A handheld mains homogenizer carries its steel probe on a threaded nose, which two housing halves clamp. Distances run back from the face on which the probe's adapter seats.
- Adapter: female M19 x 2 thread in a hole 12 mm deep, whose outermost 4 mm are a plain 20 mm bore. Its end face is 23.4 mm across. It is tightened to 1.5 N·m and must run true.
- Housing: front wall from 2 to 4.2 mm, with a 15.2 mm round hole; a stop at 15.5 mm. The ribs between are cut to suit this part.
- A cover leaves 26 mm across just ahead of the wall.
- A 10 mm spindle turns inside at 35,000 rpm. It must stay insulated from the adapter.
- A 3 mm lock pin enters radially at 10 mm and pushes sideways with 140 N. Its 4.6 mm spring stands 7.6 mm from the axis.
- The probe takes 10 N sideways, 171 mm ahead.
- Wiped with 70% ethanol. 5,000 a year.

Glass-filled nylon is stiff enough for the thread and keeps the metal adapter insulated from the spindle, so the nose is one injection moulding.

Behind the M19 x 2 thread, a 19.9 mm register, 3 mm long, centres the adapter in its 20 mm bore. A 2 mm flange gives the adapter its seat and rests on the housing's wall. Behind that wall a 16 by 15.2 mm block with rounded corners takes the tightening torque, which a round neck would let slip.

The 15.2 mm neck is the weakest section in bending. With a bore of about 11.1 mm there, the side load gives 10 × 175/247 = 7 MPa, which is low for this nylon.

The bore tapers from 11.4 to 10.8 mm for its core and still clears the spindle by 0.4 mm all round. The block's flat top seats the lock spring. A 3.2 mm hole through it guides the pin over 2.1 mm, at a mean pressure of 140/(3 × 2.1) = 22 MPa. Tilting of the pin raises this at the edges, which is to be tested.

The part in CadQuery (millimetres):

```python
"""Nose piece."""

import cadquery as cq

WALL = 2.2
DRAFT = 0.6
TALL = 30
NOSE_D = 19
NOSE_L = 11
NOSE_BORE = 11.4
RING_T = 2
REGISTER_D, REGISTER_L, REGISTER_PLAY = 20, 3, 0.1  # centres the adapter on the nose
NECK_D = 15.2
BLOCK_W = 16
BLOCK_R = 4.4
BLOCK_END = 15.5
LOCK_X = 10
PIN_D = 3


def rod(d, x0, x1):
    return cq.Workplane("YZ", origin=(x0, 0, 0)).circle(d / 2).extrude(x1 - x0)


def nose_block(x0, x1):
    """The rounded square that takes the adapter's torque into the housing."""
    corners = [(1, 0), (1, 1), (-1, 1), (-1, 0), (-1, -1), (1, -1), (1, 0)]
    section = (
        cq.Sketch()
        .polygon([(y * (BLOCK_W / 2 - 0.15 * abs(z)), z * NECK_D / 2) for y, z in corners])
        .vertices(">Y or <Y")
        .fillet(BLOCK_R)
    )
    return cq.Workplane("YZ", origin=(x0, 0, 0)).placeSketch(section).extrude(x1 - x0)


ring = (
    cq.Workplane("XY")
    .polyline([(0, 0), (0, 24.7 / 2), (RING_T - 0.9, 25.6 / 2), (RING_T, 25.6 / 2), (RING_T, 0)])
    .close()
    .revolve(360, (0, 0), (1, 0))
)
bore = cq.Workplane("YZ", origin=(-NOSE_L, 0, 0)).circle(NOSE_BORE / 2).extrude(NOSE_L + BLOCK_END, taper=DRAFT)
pin_hole = cq.Workplane("XY", origin=(LOCK_X, 0, 0)).circle((PIN_D + 0.2) / 2).extrude(TALL)

nose = (
    rod(NOSE_D, -NOSE_L, 0)
    .union(rod(REGISTER_D - REGISTER_PLAY, -REGISTER_L, 0))
    .union(ring)
    .union(rod(NECK_D, 0, BLOCK_END))
    .union(nose_block(RING_T + WALL, BLOCK_END))
    .cut(bore)
    .cut(pin_hole)
)

result = nose
```
